Between a servo motor's frame and its brake housing stands a wall that carries the shaft's sliding rear bearing. Depths run rearward from the frame's end face, angles anticlockwise from the right as seen from behind.
- Frame: bore 165 H7. Brake housing: bore 165, its face at 6. Both joints are sealed, and the outline follows theirs within a 176 square.
- Four M8 screws pass through on a 184 circle at 30, 120, 210 and 300°; two 8 mm dowels pass at 240 and 330°.
- Bearing: 62 outside, 16 wide, from -18 to -2. It must slide but not creep round. A wave washer behind it works at 2.8 high with 120 N.
- Shaft: 30 mm, passing through.
- Keep clear: rotor before -20; windings between radii 58 and 74 before -2.9, and outside them their leads and grommet before -7.8; brake from 7.1 within radius 77.
- Radial load 1.9 kN.
- 4,000 a year.

This is a thin wall with a hub, and all its sections are near 5 mm, which suits pressure die casting in A380. Only the faces, spigots and bore are turned.

The wall is 6 mm at the rim and 5.2 inside. The bearing hub reaches forward inside the coil ends, so it costs no length. It is 73 across, a 5.5 mm wall, and six gussets tie it to the plate within radius 57, clear of the windings.

The bore is 62.02, so the outer ring can slide. A groove at the bearing's middle holds an O-ring that grips the ring against creep. The wave washer seats on a floor at 0.8.

Each side has a 6 mm spigot with its own O-ring groove. The front one is 164.99 and centres the bearing. The rear one has 0.07 of play, since it only seals and locates the housing. Dowel holes are 8.2, so they do not fight the spigot.

The part in CadQuery (millimetres):

```python
"""Rear plate.

z = 0 is the frame's end face, with z to the rear and y up.
A name that ends in _AT is a depth behind the motor's mounting face, which lies 137 in front of that.
"""

import math
import cadquery as cq

STOCK = 0.6
DRAFT, CORE_DRAFT = 1, 2
LEAD = 0.5  # lead-in chamfer
SMALL_GLAND_DEPTH = 1.15
SMALL_GLAND_W = 2.1
CLEAR = {2.5: 2.9, 3: 3.4, 4: 4.5, 5: 5.5, 6: 6.6, 8: 9}
SIZE = 176
FLANGE_T = 18
TIE_PCD, TIE_M = 184, 8
TIE_ANGLES = (30, 120, 210, 300)  # body screws, one a side
SPARE_ANGLES = (60, 150, 240, 330)
DOWEL_LOOSE = 8.2
GUIDE_ANGLES = SPARE_ANGLES[2:]
RIB_W = 4
FRAME_AT, FRAME_L = FLANGE_T, 119
HOLLOW, HOLLOW_R, LOBE_R, CROWN = 57.5, 15, 3, 2  # hollowed corners and crowned sides
REGISTER_D = 165
SPIGOT_L = 6
SPIGOT_PLAY = 0.07
GLAND_DEPTH = 1.5
GLAND_W = 2.8
GLAND_FROM = 1.5
CENTRING_PLAY = 0.01
STATOR_BORE = 112
PLATE_AT, PLATE_T = FRAME_AT + FRAME_L, 6
REAR_BEARING = (30, 62, 16)  # 6206
REAR_BEARING_AT = 119
REAR_WAVE = (61.6, 52.3, 0.7, 2.8)  # outside, inside, sheet, working height
CREEP_RING_AT = REAR_BEARING_AT + REAR_BEARING[2] / 2  # an O-ring in the bore lets the outer ring slide, but not creep round
REAR_HUB_D, PLATE_HOLE_D, SPIGOT_IN_R, GUSSETS = 73, 36, 78.5, 6


def polar(r, angle):
    return (r * math.cos(math.radians(angle)), r * math.sin(math.radians(angle)))


def circle_of(pcd, angles):
    return [polar(pcd / 2, angle) for angle in angles]


def section(points):
    """Half section of a round piece, from (r, z) or (r, z, fillet radius)."""
    outline = [point[:2] for point in points]
    half = cq.Sketch().polygon(outline + outline[:1])
    for r, z, radius in (point for point in points if len(point) == 3):
        half = half.reset().vertices(cq.selectors.NearestToPointSelector((r, z, 0))).fillet(radius)
    return cq.Workplane("XZ").placeSketch(half.reset())


def facing_front(z):
    """Workplane at z that looks to the front."""
    return cq.Workplane(cq.Plane(origin=(0, 0, z), xDir=(1, 0, 0), normal=(0, 0, -1)))


def spigot(d, root, way, play):
    """Outline of a spigot with its O-ring groove, from its root to its end."""
    r, floor = (d - play) / 2, d / 2 - GLAND_DEPTH
    steps = [(r, 0), (r, GLAND_FROM), (floor, GLAND_FROM), (floor, GLAND_FROM + GLAND_W), (r, GLAND_FROM + GLAND_W),
             (r, SPIGOT_L - LEAD), (r - LEAD, SPIGOT_L)]
    return [(radius, root + way * z) for radius, z in steps]


def body_outline():
    """Outline of frame, rear plate and brake housing: flat above and below, crowned at the sides, hollow at the corners."""
    half, side = SIZE / 2, SIZE / 2 - CROWN
    hollows = cq.selectors.BoxSelector((-HOLLOW - 1, -HOLLOW - 1, -1), (HOLLOW + 1, HOLLOW + 1, 1))
    return (
        cq.Sketch()
        .segment((side, HOLLOW), (HOLLOW, HOLLOW))
        .segment((HOLLOW, half))
        .segment((-HOLLOW, half))
        .segment((-HOLLOW, HOLLOW))
        .segment((-side, HOLLOW))
        .arc((-side, HOLLOW), (-half, 0), (-side, -HOLLOW))
        .segment((-side, -HOLLOW), (-HOLLOW, -HOLLOW))
        .segment((-HOLLOW, -half))
        .segment((HOLLOW, -half))
        .segment((HOLLOW, -HOLLOW))
        .segment((side, -HOLLOW))
        .arc((side, -HOLLOW), (half, 0), (side, HOLLOW))
        .assemble()
        .reset()
        .vertices(-hollows)
        .fillet(LOBE_R)
        .reset()
        .vertices(hollows)
        .fillet(HOLLOW_R)
        .reset()
    )


REAR_END_AT = REAR_BEARING_AT + REAR_BEARING[2]
REAR_HUB_END, WAVE_SEAT = REAR_BEARING_AT - PLATE_AT, REAR_END_AT + REAR_WAVE[3] - PLATE_AT
REAR_BORE_R = REAR_BEARING[1] / 2 + 0.01
PLATE_BORE = [(REAR_BORE_R + LEAD, REAR_HUB_END), (REAR_BORE_R, REAR_HUB_END + 2 * LEAD), (REAR_BORE_R, WAVE_SEAT), (PLATE_HOLE_D / 2, WAVE_SEAT)]
CREEP_GLAND_R, CREEP_GLAND = REAR_BEARING[1] / 2 + SMALL_GLAND_DEPTH, CREEP_RING_AT - PLATE_AT - SMALL_GLAND_W / 2
PLATE_FRONT_SPIGOT, PLATE_REAR_SPIGOT = spigot(REGISTER_D, 0, -1, CENTRING_PLAY), spigot(REGISTER_D, PLATE_T, 1, SPIGOT_PLAY)


def rear_plate_casting():
    front, rear, end = -STOCK, PLATE_T + STOCK, REAR_HUB_END - STOCK
    spigot_r, hub_r, bore_r, reach = REGISTER_D / 2 + STOCK, REAR_HUB_D / 2, REAR_BORE_R - STOCK, STATOR_BORE / 2
    gussets = (
        facing_front(WAVE_SEAT + 1)
        .polarArray((hub_r + reach) / 2, 0, 360, GUSSETS)
        .rect(reach - hub_r + 6, RIB_W)
        .extrude(-REAR_HUB_END, taper=CORE_DRAFT)
        .intersect(section([(0, WAVE_SEAT + 1), (reach + 1, WAVE_SEAT + 1), (hub_r - 3, REAR_HUB_END + 3), (0, REAR_HUB_END + 3)])
                   .revolve(360, (0, 0, 0), (0, 1, 0)))
    )
    casting = (
        facing_front(rear)
        .placeSketch(body_outline())
        .extrude(rear - front, taper=DRAFT)
        .cut(cq.Workplane("XY").cylinder(4 * PLATE_T, spigot_r - 1))
        .union(section([(PLATE_HOLE_D / 2 - STOCK, PLATE_T), (SPIGOT_IN_R - 0.3, PLATE_T, 1), (SPIGOT_IN_R, rear + SPIGOT_L), (spigot_r - 0.1, rear + SPIGOT_L),
                        (spigot_r + 0.1, rear), (spigot_r + 0.1, front), (spigot_r - 0.1, front - SPIGOT_L), (SPIGOT_IN_R, front - SPIGOT_L),
                        (SPIGOT_IN_R - 0.3, WAVE_SEAT, 1.5), (hub_r + 0.6, WAVE_SEAT, 2), (hub_r, end), (bore_r + 0.25, end),
                        (bore_r - 0.2, WAVE_SEAT - STOCK, 1), (PLATE_HOLE_D / 2 - STOCK + 0.2, WAVE_SEAT - STOCK)])
               .revolve(360, (0, 0, 0), (0, 1, 0)))
        .union(gussets)
    )

    def at_gusset_root(edge):
        """The sharp hollow edges round the gussets; their long sloping edges stay sharp."""
        center = edge.Center()
        return (hub_r < math.hypot(center.x, center.y) < reach
                and REAR_HUB_END + 4 < center.z < WAVE_SEAT + 0.5
                and edge.Length() < 20)

    return casting.edges().filter(at_gusset_root).fillet(0.8)


far, inside = SIZE, SPIGOT_IN_R - 5
plate = rear_plate_casting().intersect(
    section([(far, 0), *PLATE_FRONT_SPIGOT, (inside, -SPIGOT_L), (inside, REAR_HUB_END), *PLATE_BORE, (PLATE_HOLE_D / 2, PLATE_T + SPIGOT_L),
             *PLATE_REAR_SPIGOT[::-1], (far, PLATE_T)])
    .revolve(360, (0, 0, 0), (0, 1, 0))
)
tie_holes = cq.Workplane("XY", origin=(0, 0, -1)).pushPoints(circle_of(TIE_PCD, TIE_ANGLES)).circle(CLEAR[TIE_M] / 2).extrude(PLATE_T + 2)
guide_holes = cq.Workplane("XY", origin=(0, 0, -1)).pushPoints(circle_of(TIE_PCD, GUIDE_ANGLES)).circle(DOWEL_LOOSE / 2).extrude(PLATE_T + 2)
creep_gland = cq.Workplane("XY", origin=(0, 0, CREEP_GLAND)).circle(CREEP_GLAND_R).extrude(SMALL_GLAND_W)

result = plate.cut(tie_holes).cut(guide_holes).cut(creep_gland)
```
